Three of these gears turn in plain view on the dial of a wall clock, purely for show.

- Each is driven by a 48-tooth spur gear, module 1.6, 20° pressure angle, 3 mm face, at a centre distance of 75.2 mm. That gear's teeth are already thinned by 0.15 mm; the mesh should have 0.2 to 0.5 mm of backlash.
- It runs dry on a fixed brass pin 3.8 mm in diameter, with 5.2 mm between the pin's shoulder and its 5.5 mm head. End play is 0.2 to 0.6 mm. The driver's back face lies 0.2 mm in front of the shoulder.
- Another wheel sweeps 11 mm in front of the shoulder, so stay under 10 mm.
- About 2.2 rpm. The motor gives under 1 N mm for the whole train, so friction and weight matter.
- It should look like a silver machine gear.
- 60,000 a year.

The centre distance settles the tooth count: 2 × 75.2 / 1.6 - 48 = 46. The load is next to nothing and the volume is high, so the gear is moulded in ABS and painted silver.

Each tooth is thinned by 0.15 mm, which with the driver's 0.15 mm gives 0.3 mm of backlash. The toothed rim is 3 mm thick to match the driver. Inside it the web drops to 2.2 mm, and six 17.5 mm holes take out weight and give the machine look.

The hub is 9 mm across and 4.8 mm long, leaving 0.4 mm of end play. Its length also limits lean. With a 4 mm bore there is 0.2 mm of play on the pin, which lets the tooth edge lean 1.6 mm; a bore only as long as the 3 mm face would allow 2.6 mm and nearly lose the mesh.

CAD program (FreeCAD, mm):

```python
"""Upper gear."""

from math import acos, cos, degrees, radians, sin, tan

import FreeCAD as App
import Part
from FreeCAD import Vector

DRAFT = 6
MODULE, PRESSURE, BACKLASH = 1.6, 20, 0.3
GEAR_T = 3
WEB_T = 2.2
GEAR_RIM = 2
HUB_D = 9
HUB_H = 4.8
BORE_D = 4
UPPER = 46  # teeth
HOLES = 6, 21, 17.5  # count, radius, diameter


def polar(r, angle):
    return Vector(r * cos(radians(angle)), r * sin(radians(angle)), 0)


def spline(points):
    curve = Part.BSplineCurve()
    curve.interpolate(points)
    return curve.toShape()


def toothed_wheel(teeth):
    """An involute gear with a raised rim, a thinner web and a ring of holes."""
    pitch = MODULE * teeth / 2
    base, root, tip = pitch * cos(radians(PRESSURE)), pitch - 1.25 * MODULE, pitch + MODULE

    def involute(r):
        return degrees(tan(acos(base / r)) - acos(base / r))

    radii = [root + (tip - root) * f for f in (0, 0.2, 0.5, 1)]
    flank = [(r, 90 / teeth - degrees(BACKLASH / 4 / pitch) + involute(pitch) - involute(r)) for r in radii]
    count, circle, d = HOLES

    flanks = []
    for k in range(teeth):
        at = 360 * k / teeth
        rising = [polar(r, at - a) for r, a in flank]
        falling = [polar(r, at + a) for r, a in reversed(flank)]
        flanks.append((rising, falling))

    outline = []
    for k, (rising, falling) in enumerate(flanks):
        previous = flanks[k - 1][1]
        outline += [
            Part.LineSegment(previous[-1], rising[0]).toShape(),
            spline(rising),
            Part.LineSegment(rising[-1], falling[0]).toShape(),
            spline(falling),
        ]

    wheel = Part.Face(Part.Wire(outline)).extrude(Vector(0, 0, GEAR_T))
    holes = [Part.makeCylinder(d / 2, GEAR_T + 2, polar(circle, 360 * k / count) - Vector(0, 0, 1)) for k in range(count)]
    recess = Part.makeCylinder(root - GEAR_RIM, GEAR_T, Vector(0, 0, WEB_T))
    return wheel.cut(holes).cut(recess)


hub_h = HUB_H - WEB_T
hub = Part.makeCone(HUB_D / 2, HUB_D / 2 - hub_h * tan(radians(DRAFT)), hub_h, Vector(0, 0, WEB_T))
bore = Part.makeCylinder(BORE_D / 2, HUB_H + 2, Vector(0, 0, -1))

result = toothed_wheel(UPPER).fuse(hub).cut(bore)
Part.show(result)
```
